The socket joins a tapping chuck's collet to its body and floats 0.5 mm each way, greased, under 60 N m and 300 N; we make 2,000 a year. From the collet's seat, the collet has a 19 x 21.5 mm plug and two opposite lugs, 12 mm wide, 26.6 across, 4.5 high, with R3 roots on a 19.5 mm hub, locked by three 6.5 mm balls at 16 mm, the first in line with a lug, under a sleeve of 29 mm bore that a 1.2 mm wire ring at 2.9 mm retains. The body has a 21 mm bore from 24.7 mm to a floor at 46 mm, 4 mm balls on a 10.5 mm radius at 33, 37 and 41 mm in line with the lock balls, 18.5x1 O-rings at 30.6 and 43.4 mm, and a 9 mm stem with a 15.5 mm flange ending at 27.5 mm; rings 12.3 x 9.1 x 6.5 mm, squeezed 0.8 mm in front and 0.7 behind, centre the float.

Balls roll and wedge on this part, so it is turned from 16MnCr5, carburised, and ground at its fits and tracks. The shank is ground 0.006 mm under its own body's bore, which keeps the tap true while it floats.

Two faces set the float. The socket is 45.5 mm long, 0.5 mm short of the floor, and its inner shoulder at 28 mm lies 0.5 mm behind the stem's flange. Between the elastic rings stands a 7 mm web, with 13.5 mm pockets that leave the rings room to bulge.

The lug slots are 12.1 mm wide with 1 mm lead-ins. The cup's mouth opens to 22.4 mm there, so that the lugs bear on their flat flanks and not on the root radii. The lock-ball holes are drilled from outside, and the drill stops before its full width breaks into the cup. That leaves lips that keep the balls in when the collet is out.

The model, in CadQuery:

```python
"""Socket: z = 0 is the collet's seat, +z toward the floor of the body's bore.

BORE_FLOOR, SEAT_Z and SLEEVE_Z count from the body's gauge face, 80 mm behind the seat.
"""

import math
import cadquery as cq

FLANGE_D = 63
BORE_FLOOR = -34
SEAT_Z = -80  # the face on which the collet sits
BREAK, FLOOR_R, DRILL_ANGLE = 0.3, 0.5, 118  # broken edges, the corners of milled floors, drill points
RELIEF, RELIEF_W, RELIEF_R = 0.6, 1, 0.6  # wheel run-outs at ground floors and shoulders
SLIDE_PLAY = 0.05
MATCHED_PLAY = 0.006  # each socket is ground to the measured, honed bore of its body
STEM_L = 18.5
FLOAT = 0.5
SEAT_D, SEAT_L, HEAD_D = 25, 0.7, 29
HEAD_L, SOCKET_D = 24, 21
SOCKET_L = BORE_FLOOR - FLOAT - SEAT_Z
CUP_DEPTH, CUP_MOUTH_D, CUP_LEAD = 21.7, 22.4, 1  # the mouth clears the lugs' root radii
SLOT_W, SLOT_DEPTH, SLOT_LEAD = 12.1, 5, 1  # for the lugs
ELASTIC_L = 6.5
PUSH_PRELOAD = 0.7
PULL_PRELOAD = 0.8
CHAMBER_D, POCKET_D, WEB_BORE = 16, 13.5, 9.3
STOP_Z = BORE_FLOOR - STEM_L - SEAT_Z
CHAMBER_TOP = STOP_Z + FLOAT
WEB_END = STOP_Z + ELASTIC_L - PULL_PRELOAD
WEB_TOP = BORE_FLOOR - SEAT_Z - ELASTIC_L + PUSH_PRELOAD
LOCK_BALL, LOCK_Z, LOCK_ANGLES, LOCK_POINT, BALL_PLAY = 6.5, 16, range(0, 360, 120), 7.6, 0.1
LOCK_HOLE_Z = LOCK_Z + BALL_PLAY / 2
DRIVE_BALL = 4
DRIVE_Z = 37
DRIVE_ANGLES = LOCK_ANGLES
TRACK_D = 4.2
TRACK_PLAY = 0.04
DRIVE_R = SOCKET_D / 2
TRACK_OFFSET = (TRACK_D - DRIVE_BALL - TRACK_PLAY) / 2
BUFFER_GROOVE_D = 18.7
BUFFER_GROOVE_W = 1.1
BUFFER_SPAN = 12.8
BUFFER_ROWS = (DRIVE_Z - BUFFER_SPAN / 2, DRIVE_Z + BUFFER_SPAN / 2)
SLEEVE_Z = -78.7
TAKE_UP = 0.8
HOOP_L = 3
RING_WIRE = 1.2
RING_Z = SLEEVE_Z - SEAT_Z + HOOP_L - TAKE_UP - RING_WIRE / 2
PLUG_D = 19


def drill_point(d):
    return d / 2 / math.tan(math.radians(DRILL_ANGLE / 2))


def turned(*corners):
    """Revolves a half section of corners (diameter, z) or (diameter, z, fillet radius)."""
    points = [(d / 2, z) for d, z, *_ in corners]
    section = cq.Sketch().polygon(points + points[:1])
    for d, z, radius in (c for c in corners if len(c) == 3):
        corner = cq.selectors.NearestToPointSelector((d / 2, z, 0))
        section = section.vertices(corner).fillet(radius).reset()
    return cq.Workplane("XZ").placeSketch(section).revolve(360, (0, 0, 0), (0, 1, 0))


def round_groove(root_d, z, r):
    return cq.Workplane("XZ").moveTo(root_d / 2 + r, z).circle(r).revolve(360, (0, 0, 0), (0, 1, 0))


def square_groove(root_d, open_d, z, width):
    low, high = z - width / 2, z + width / 2
    return turned((open_d, low), (root_d, low), (root_d, high), (open_d, high))


def pointed_hole(d, z, floor):
    """A radial hole down to r = floor; a drill's point that stops there leaves a lip."""
    return (
        cq.Workplane("XZ", origin=(floor, 0, z))
        .polyline([(0, 0), (drill_point(d), d / 2), (FLANGE_D, d / 2), (FLANGE_D, 0)])
        .close()
        .revolve(360, (0, 0, 0), (1, 0, 0))
    )


head, shank = HEAD_D - SLIDE_PLAY, SOCKET_D - MATCHED_PLAY

# seat, head and shank
socket = turned(
    (0, 0), (SEAT_D, 0), (SEAT_D, SEAT_L), (head - 2 * BREAK, SEAT_L), (head, SEAT_L + BREAK),
    (head, HEAD_L - BREAK), (head - 2 * BREAK, HEAD_L), (shank, HEAD_L),
    (shank, SOCKET_L - BREAK), (shank - 2 * BREAK, SOCKET_L), (0, SOCKET_L),
)
socket = socket.cut(round_groove(HEAD_D - RING_WIRE, RING_Z, RING_WIRE / 2))
socket = socket.cut(round_groove(SOCKET_D - RELIEF, HEAD_L + RELIEF_R, RELIEF_R))
for z in BUFFER_ROWS:
    socket = socket.cut(square_groove(BUFFER_GROOVE_D, HEAD_D, z, BUFFER_GROOVE_W))

# cup for the plug, chamber for the stem's flange, and the elastic rings' pockets
socket = socket.cut(turned(
    (0, 0), (CUP_MOUTH_D, 0), (CUP_MOUTH_D, SLOT_DEPTH, FLOOR_R), (PLUG_D + 2 * CUP_LEAD, SLOT_DEPTH),
    (PLUG_D, SLOT_DEPTH + CUP_LEAD), (PLUG_D, CUP_DEPTH - RELIEF_W), (PLUG_D + RELIEF, CUP_DEPTH - RELIEF_W),
    (PLUG_D + RELIEF, CUP_DEPTH), (CHAMBER_D, CUP_DEPTH), (CHAMBER_D, CHAMBER_TOP), (POCKET_D, CHAMBER_TOP),
    (POCKET_D, WEB_END, FLOOR_R), (WEB_BORE, WEB_END), (WEB_BORE, WEB_TOP), (POCKET_D, WEB_TOP, FLOOR_R),
    (POCKET_D, SOCKET_L), (0, SOCKET_L),
))

# slots for the lugs, with their lead-in
slot = (
    cq.Workplane("XY", origin=(0, 0, SLOT_DEPTH))
    .slot2D(2 * HEAD_D, SLOT_W)
    .extrude(-FLANGE_D)
    .faces(">Z")
    .edges()
    .fillet(FLOOR_R)
)
lead_in = (
    cq.Workplane("YZ")
    .polyline([
        (-SLOT_W / 2 - SLOT_LEAD, 0), (SLOT_W / 2 + SLOT_LEAD, 0),
        (SLOT_W / 2 - SLOT_LEAD, 2 * SLOT_LEAD), (-SLOT_W / 2 + SLOT_LEAD, 2 * SLOT_LEAD),
    ])
    .close()
    .extrude(HEAD_D, both=True)
)
socket = socket.cut(slot).cut(lead_in)

lock_hole = pointed_hole(LOCK_BALL + BALL_PLAY, LOCK_HOLE_Z, LOCK_POINT)
for angle in LOCK_ANGLES:
    socket = socket.cut(lock_hole.rotate((0, 0, 0), (0, 0, 1), angle))

# tracks of the drive balls
track = (
    cq.Workplane("XY")
    .sphere(DRIVE_BALL / 2)
    .union(cq.Workplane("XY").circle(TRACK_D / 2).extrude(SOCKET_L))
    .translate((DRIVE_R + TRACK_OFFSET, 0, BUFFER_ROWS[0]))
)
for angle in DRIVE_ANGLES:
    socket = socket.cut(track.rotate((0, 0, 0), (0, 0, 1), angle))

result = socket
```
